A toy robot looks out through a lit blue window in its helmet, and this is the pane. It sits inside the helmet's front half, with a 5 mm lamp on the neck axis behind it. Heights are from the window's lower edge, depths forward from the plane through the neck axis.

- Window: 33.4 mm wide at most and 13.6 high.
- Helmet's inner face at the window: a rounded curve, 20.9 to each side and 20.2 deep.
- Two posts, Ø2.28, stand 3 mm in from that face at (±6, 16.1).
- Two stops on the rear half end at depth 9.9, between 14.7 and 18.1 from the middle, at heights 0.8 to 5.8. They can take a push from outside.
- A child's finger will press on it, and it must neither come loose nor crack.
- It must glow evenly and look glossy.
- 100,000 a year.

Light must pass and a finger must not break it, so the pane is translucent blue polycarbonate, injection moulded in a mould polished on both sides.

It follows the helmet's inner face at a gap of 0.25 mm, which leaves room for moulding errors. It is 1.3 mm thick throughout, so the colour is even.

The outline runs past the window, 2.2 mm below it and 5.2 mm above, so no edge shows. The extra height at the top carries two 2.4 mm holes for the posts, which locate the pane while it is cemented.

The sides wrap back to a flat edge at depth 10. That edge stands 0.1 mm ahead of the stops, so a push from a finger low in the window goes into the rear half and not into the cemented posts. Higher up the posts take a share: at the window's top edge (13.6 - 5.8) / (16.1 - 5.8) = 76%. Should their cement give, the pane tips on the stops until its lower edge meets the helmet's wall. That moves it only about 0.6 mm back along the posts, which reach over 1 mm past it, so it still doesn't come loose.

The part in CadQuery (millimetres):

```python
"""Visor, as it sits in the helmet: X across from the middle, Y up from the floor under the robot, Z forward from the neck axis.

The window's lower edge is at Y = 290.2. The parting plane, Z = 0, is where the helmet's halves meet.
"""

import math
import cadquery as cq

WALL = 1.8
THIN_WALL = 1.3
DRAFT, CORE_DRAFT = 1.2, 0.6
ABOVE = 60  # how far a cutter reaches over the parting
PLAY = 0.25
PEG = 2.4
HELMET_TOP = 319.2
SKULL = [(269, -17.5, 17.5, 17, 2.3), (278, -21.2, 21.2, 20.3, 2.3), (290, -22.7, 22.7, 22, 2.3), (299, -22.7, 22.7, 22, 2.2)]
VISOR_EDGE, VISOR_FOOT, VISOR_PEGS = [(8, 309), (20, 300.5), (20, 288)], 10, [(-6, 306.3), (6, 306.3)]


def section(y, x0, x1, height, fullness):
    """Half a rounded outline, from a little under the parting; it leans in by the draft."""
    sunk, x, half = 0.8, (x0 + x1) / 2, (x1 - x0) / 2
    lean = min(math.tan(math.radians(DRAFT)) * height, half / 2)
    fine = []
    for k in range(201):
        t = k * math.pi / 200
        r = abs(math.sin(t)) ** (2 / fullness) if 0 < k < 200 else 0
        across = math.copysign(abs(math.cos(t)) ** (2 / fullness), math.cos(t))
        fine.append(cq.Vector(x + (half - lean * r) * across, y, (height + sunk) * r - sunk))

    run = [0]
    for a, b in zip(fine, fine[1:]):
        run.append(run[-1] + (b - a).Length)

    points, i = [fine[0]], 0
    for k in range(1, 12):
        s = run[-1] * k / 12
        while run[i + 1] <= s:
            i += 1
        points.append(fine[i] + (fine[i + 1] - fine[i]) * ((s - run[i]) / (run[i + 1] - run[i])))
    points.append(fine[-1])

    ways = [cq.Vector(-lean, 0, way * height).normalized() * (run[-1] / 12) for way in (1, -1)]
    curve = cq.Edge.makeSpline(points, tangents=ways, parameters=list(range(13)), scale=False)
    return cq.Wire.assembleEdges([curve, cq.Edge.makeLine(fine[-1], fine[0])])


def even(rows, count):
    """Rows at even steps, on curves that pass through the given ones and never overshoot them."""
    steps = [math.hypot(b[0] - a[0], max(abs(v - u) for u, v in zip(a[1:4], b[1:4]))) for a, b in zip(rows, rows[1:])]
    rates = [[(v - u) / h for u, v in zip(a, b)] for a, b, h in zip(rows, rows[1:], steps)]
    slopes = [rates[0], *([2 * p * q / (p + q) if p * q > 0 else 0 for p, q in zip(a, b)] for a, b in zip(rates, rates[1:])), rates[-1]]
    out = []
    for i in range(count):
        s, k = i * sum(steps) / (count - 1), 0
        while k < len(steps) - 1 and s > steps[k]:
            s, k = s - steps[k], k + 1
        t, h = s / steps[k], steps[k]
        out.append([(1 + 2 * t) * (1 - t) ** 2 * a + t * (1 - t) ** 2 * h * p + t * t * (3 - 2 * t) * b + t * t * (t - 1) * h * q for a, b, p, q in zip(rows[k], rows[k + 1], slopes[k], slopes[k + 1])])
    return out


def skull(inset):
    """A lofted half body through its rows, closed by a dome that reaches up to the helmet's top."""
    rows = [(y, x0 + inset, x1 - inset, height - inset, fullness) for y, x0, x1, height, fullness in SKULL]
    y, x0, x1, height, fullness = rows[-1]
    x, half = (x0 + x1) / 2, (x1 - x0) / 2
    rows += [(y + (HELMET_TOP - inset - y) * math.sqrt(1 - f * f), x - half * f, x + half * f, height * f, fullness) for f in (0.98, 0.93, 0.85, 0.75, 0.6, 0.45, 0.3, 0.12)]
    return cq.Workplane(obj=cq.Solid.makeLoft([section(*row) for row in even(rows, 16)]))


pegs = cq.Workplane("XY").pushPoints(VISOR_PEGS).circle(PEG / 2).extrude(ABOVE)

result = (
    cq.Workplane("XY", origin=(0, 0, VISOR_FOOT))
    .polyline(VISOR_EDGE[::-1] + [(-x, y) for x, y in VISOR_EDGE])
    .close()
    .extrude(30 - VISOR_FOOT, taper=CORE_DRAFT)
    .intersect(skull(WALL + PLAY))
    .cut(skull(WALL + PLAY + THIN_WALL))
    .cut(pegs)
)
```
